- Holds a steel gear unit in the aluminium housing of a robot joint, pressed against a shoulder. A workshop must be able to undo it.
- Stations are in mm behind the housing's front face.
- Housing: M61 × 0.5 internal thread, from 0 to 3.2.
- Gear: clamping face at 3, out to 60 mm diameter. A fixed nose of 55 mm diameter stands forward from it to 1.3.
- In front of the nose, up to station 1, a flange of 54.5 mm diameter turns with the output. It must not touch.
- Clamping force 12 kN, from a tightening torque of 90 N m.
- Nothing may stand out in front of station 0.
- Indoors, with handling during service.
- 1,000 a year.

The ring must press with 12 kN from a space only 3 mm deep, and still give a spanner enough grip for 90 N m.

It fills stations 0 to 3, flush with the housing. The 55.2 mm bore clears the gear's nose by 0.1 mm and the turning flange by 0.35 mm a side.

Four spanner slots, 3.5 mm wide and 2 deep, open into the bore. They end at 58.8 mm diameter, so 0.8 mm of metal stays under the thread's root. With their corners rounded, each flank has about 1 × 2 mm of flat. It takes 90/(4 × 0.028) = 800 N, or 400 MPa. That would crush 6061, which yields near 275, and leave little in hand on 7075, near 500. So the ring is 42CrMo4, nickel plated against rust.

It is turned from tube. Clamping face, bore and thread come from one chucking, so the face presses squarely. The slots are milled afterwards.

CAD program (build123d, mm):

```python
"""Lock ring."""

from build123d import *

EDGE = -0.2  # in an outline, a negative corner is a chamfer and a positive one a radius
LEAD_IN = -0.3
MOUTH_D = 61
LOCK_RING_BORE, LOCK_RING_L = 55.2, 3
SPANNER_SLOTS, SPANNER_W, SPANNER_D, SPANNER_DEPTH, SPANNER_R = 4, 3.5, 58.8, 2, 0.8


def half_section(*outline):
    """The half section of a round piece, from corners (diameter, z) or (diameter, z, corner)."""
    with BuildSketch(Plane.XZ) as sketch:
        with BuildLine():
            Polyline([(p[0] / 2, p[1]) for p in outline], close=True)
        make_face()
        for d, z, corner in (p for p in outline if len(p) == 3):
            vertex = sketch.vertices().sort_by_distance((d / 2, z, 0))[0]
            if corner > 0:
                fillet(vertex, corner)
            else:
                chamfer(vertex, -corner)
    return sketch.sketch


LOCK_RING_TURNED = [(LOCK_RING_BORE, 0, EDGE), (MOUTH_D, 0, LEAD_IN), (MOUTH_D, LOCK_RING_L, LEAD_IN), (LOCK_RING_BORE, LOCK_RING_L, LEAD_IN)]

with BuildPart() as ring:
    revolve(half_section(*LOCK_RING_TURNED), Axis.Z)
    with BuildSketch():
        with PolarLocations(SPANNER_D / 2, SPANNER_SLOTS):
            RectangleRounded(SPANNER_W, SPANNER_W, SPANNER_R, align=(Align.MAX, Align.CENTER))
    extrude(amount=SPANNER_DEPTH, mode=Mode.SUBTRACT)

result = ring.part
```
